- The steel-to-steel core of an exerciser's drive: pedals and a rowing drum each turn the belt pulley through it, by separate one-way bearings.
- Datum: the machine's middle plane, on the crank axis; left is positive.
- A 20 mm crank shaft runs through it and turns independently. A bush 20 × 23 × 15 supports it from −8 to 7.
- Pedal side: a one-way bearing 30 × 62 × 16, from 22 to 38. This part holds its outer ring.
- Drum side: a second such bearing, from −8 to 8. This part carries its inner ring, 39 mm across outside.
- A plastic belt pulley, 260 mm across, is moulded round it from 15 to 37.
- The drum's hub ends at 8.
- Torque: 99 Nm from the pedals, 80 Nm from the drum. Both bearings need interference fits.
- 20,000 a year, greased, indoors.

One part has to hold one bearing from outside and carry the other inside, so it becomes a cup with a hollow journal. The bearing seats need close limits and must run true to each other, which means turning; I use C45 bar in two set-ups.

The cup is 80 mm across, from 14 to 38. Its seat is 61.975 mm, 0.025 tight on the ring, and leaves a 9 mm wall. The rim is knurled to grip the moulding: 99 Nm at 40 mm radius is 2,475 N.

The journal is 30.025 mm with a 23 mm bore for the bush. In its 3.5 mm wall 80 Nm gives 23 MPa of shear. A 36 mm shoulder locates the inner ring without touching the outer one. The web between cup and journal is 6 mm thick, and the cup stands 6 mm clear of the drum's hub.

A black finish adds almost nothing to the fits.

CAD program (OpenSCAD, mm):

```openscad
// Pulley hub. The freewheel drives it from the shaft, the clutch on its journal from the drum. Its rim is knurled for the pulley; the knurl is left off here.

$fn = 96;

// both one-way bearings are CSK30 (bore, outside, width), on seats n6 and N6, which their C5 play allows for
CLUTCH = [30, 62, 16];
FREEWHEEL_Y = 22;
CLUTCH_FIT = 0.025;
PULLEY_HUB_D = 80;
PULLEY_HUB_ENDS = [14, 38];
BUSH_D = 23;

a = PULLEY_HUB_ENDS[0];
b = PULLEY_HUB_ENDS[1];
r = PULLEY_HUB_D / 2;
h = CLUTCH[2] / 2;
bore = BUSH_D / 2;
seat = (CLUTCH[1] - CLUTCH_FIT) / 2;
journal = (CLUTCH[0] + CLUTCH_FIT) / 2;

module pulley_hub() {
    rotate_extrude()
        polygon([
            [bore, -h], [journal - 0.5, -h], [journal, 0.5 - h], [journal, h], [18, h], [18, a], [r, a], [r, b],
            [seat + 0.5, b], [seat, b - 0.5], [seat, FREEWHEEL_Y],
            [29, FREEWHEEL_Y], [29, FREEWHEEL_Y - 2], [bore, FREEWHEEL_Y - 2],
        ]);
}

pulley_hub();
```
